Hardened 3 mm pins carry the gears of a servo, and their ends need a seat in bosses of glass-filled nylon, 7.8 mm across. A pin must slide in and out by hand when the case is opened, yet stay in place under up to about 240 N across its end; the seat may take up to 2.5 mm of the pin's length, and a gear may rub on its face in grease. Each servo has three such seats, so 60,000 are needed a year.

Pressed straight into nylon, a 3 mm pin would bear on a narrow strip of plastic and couldn't be slipped out without wearing its hole. A metal bush separates the two fits: tight in the plastic, sliding on the pin.

At 5 mm outside, it spreads the 240 N over 1.7 times the pin's width and still leaves 1.4 mm of boss around it. Its outside is knurled, 0.08 mm over the nominal 5 mm, to grip the nylon. The bore is 3.01 mm, a close slip fit on the ground pin.

Brass suits both jobs, since it turns fast from bar and runs well against a greased steel gear. Knurl and bore are made in one holding, so they stay concentric and the gear centres keep their distance. The bush is 2 mm long with 0.2 mm chamfers at both ends, inside and out, so it can go in either way up.

The part in OpenSCAD (millimetres):

```openscad
// Pin bush.

$fn = 96;

edge = 0.2;
knurl_press = 0.08;  // interference of the knurl, which is drawn plain at its crests
bush_bore = 3.01;
bush_d = 5;  // knurled outside
bush_l = 2;

// A round bush with both ends chamfered outside and a lead at both ends of the bore.
module bush(outside, bore, length) {
    ro = outside / 2;
    ri = bore / 2;
    rotate_extrude()
        polygon([
            [ri + edge, 0],
            [ro - edge, 0],
            [ro, edge],
            [ro, length - edge],
            [ro - edge, length],
            [ri + edge, length],
            [ri, length - edge],
            [ri, edge]
        ]);
}

bush(bush_d + knurl_press, bush_bore, bush_l);
```
